Lower half of the clamp at the root of a folding rotor arm. Datum: pivot axis at x = y = 0, tube axis along x at z = 0, z counted downward.

- Arm tube: 16 mm outside.
- Upper clamp half: brings four M3 screws at x −8 and 14, y ±11; their ends reach z 8.5.
- Pivot sleeve: 5 mm outside, glued in here.
- Frame plate: at z 12, with a 0.5 mm shim between.
- Lock pin: 5 mm, sprung, at x 30, with a 0.5 mm chamfer round its tip. It stands 3.5 mm out of the plate, and the arm must press it down by itself while swinging open. Left and right arms swing opposite ways.
- Stop posts: meet the clamp 15 mm from the tube axis at x 14.

Loads: 13.5 N of lift at x 266, 18 N upward at x 276 in a hard landing, and a 20 N sideways push at x 276 with the pin home. Outdoor use; 1,000 a year.

The pin takes 20 × 276 / 30 = 184 N, so the block needs a firm seat for it beyond the clamp. I mill it from 6061-T6 in two set-ups.

- The clamp is 30 mm wide, which puts its sides where the stop posts are. It ends 0.2 mm short of the tube's axis so that the screws can close it.
- The screw holes are tapped right through. Between each pair of ears the side is scooped to a 20 mm waist.
- The pivot hole is reamed 5.05 mm for sleeve and glue.
- A 14 mm wide saddle runs on under the tube to x 36, with a 5.2 mm hole for the pin. It is 3.5 mm thick at the middle, and the pin enters 3 mm. With chamfers off, 2.2 mm bears fully: 17 MPa.
- A 45° ramp on each long edge is 3 mm deep at the side, which is how far the pin overlaps the block. With a ramp on both edges, one block serves left and right.

The model, in build123d:

```python
"""Hinge block. The tapped half; it is fitted groove up, under the tube."""

from build123d import *

M3 = 3
LEAD_IN = 0.3
PLATE = 2
LOWER_Z = 53  # underside of the lower plate
DECK_Z = LOWER_Z + PLATE
TUBE_D = 16
ARM_Z = DECK_Z + 12
SPLIT = 0.2  # half the gap in a clamp
CLAMP_Y = 11  # clamp screws, from the tube's axis
PIVOT_SEAT = 5.05
SHIM = 0.5
HINGE_SCREWS_X, HINGE_EAR_R, HINGE_WAIST = (-8, 14), 4, 20
HINGE_BELOW = ARM_Z - DECK_Z - SHIM
HINGE_TAIL, HINGE_NOSE = HINGE_SCREWS_X[0] - HINGE_EAR_R, HINGE_SCREWS_X[1] + HINGE_EAR_R
HINGE_HALF_W = CLAMP_Y + HINGE_EAR_R
LOCK_X = 30
LOCK_HOLE = 5.2
LOCK_DEPTH = 3
SADDLE_W, SADDLE_END, SADDLE_DROP = 14, 36, 5  # runs on under the tube
RAMP, RAMP_X = 3.5, 25  # presses the pin down as the arm opens
RAMP_Y = SADDLE_W / 2 + RAMP - LOCK_DEPTH
HINGE_SCREWS = [(x, way * CLAMP_Y) for x in HINGE_SCREWS_X for way in (-1, 1)]


def rounded(corners):
    """A polygon of (x, y, radius) corners."""
    turn = sum(a[0] * b[1] - b[0] * a[1] for a, b in zip(corners, corners[1:] + corners[:1]))
    with BuildSketch() as shape:
        Polygon(*[c[:2] for c in (corners if turn > 0 else corners[::-1])], align=None)
        for x, y, radius in corners:
            if radius:
                fillet(shape.vertices().sort_by_distance((x, y, 0))[0], radius)
    return shape.sketch


def hinge_outline(saddle=False):
    """Four screw ears with a scoop between each pair."""
    middle = sum(HINGE_SCREWS_X) / 2
    side = [(HINGE_TAIL, HINGE_HALF_W, HINGE_EAR_R), (middle - 5, HINGE_HALF_W, 2), (middle - 4, HINGE_WAIST / 2, 3.5),
            (middle + 4, HINGE_WAIST / 2, 3.5), (middle + 5, HINGE_HALF_W, 2), (HINGE_NOSE, HINGE_HALF_W, HINGE_EAR_R)]
    if saddle:
        side += [(HINGE_NOSE, SADDLE_W / 2, 3.5), (SADDLE_END, SADDLE_W / 2, 2)]
    return rounded(side + [(x, -y, r) for x, y, r in reversed(side)])


def ramp():
    """The cut of one ramp, with its conical run-out, from z = 0 down."""
    with BuildPart() as cut:
        with BuildSketch(Plane.YZ):
            Polygon((-RAMP, 0), (0, -RAMP), (RAMP, 0), align=None)
        extrude(amount=SADDLE_END)
        with BuildSketch(Plane.YZ):
            Polygon((0, 0), (0, -RAMP), (RAMP, 0), align=None)
        revolve(axis=Axis.Z, revolution_arc=180)
    return cut.part


with BuildPart() as block:
    extrude(Pos(0, 0, SPLIT) * hinge_outline(saddle=True), amount=HINGE_BELOW - SPLIT)
    chamfer(block.faces().sort_by(Axis.Z)[-1].edges(), LEAD_IN)
    with Locations((HINGE_NOSE, 0, 0)):
        Box(SADDLE_END, 2 * HINGE_HALF_W, SADDLE_DROP, align=(Align.MIN, Align.CENTER, Align.MIN), mode=Mode.SUBTRACT)
    Cylinder(TUBE_D / 2, 3 * SADDLE_END, rotation=(0, 90, 0), mode=Mode.SUBTRACT)
    with Locations(*[(RAMP_X, way * RAMP_Y, HINGE_BELOW) for way in (-1, 1)]):
        add(ramp(), mode=Mode.SUBTRACT)
    for x, d in ((0, PIVOT_SEAT), (LOCK_X, LOCK_HOLE)):
        with Locations((x, 0, HINGE_BELOW)):
            CounterSinkHole(d / 2, d / 2 + LEAD_IN, counter_sink_angle=90)
    with Locations(Plane.XY.offset(SPLIT).rotated((180, 0, 0))), Locations(*HINGE_SCREWS):
        CounterSinkHole(M3 / 2, M3 / 2 + LEAD_IN, counter_sink_angle=90)

result = block.part
```
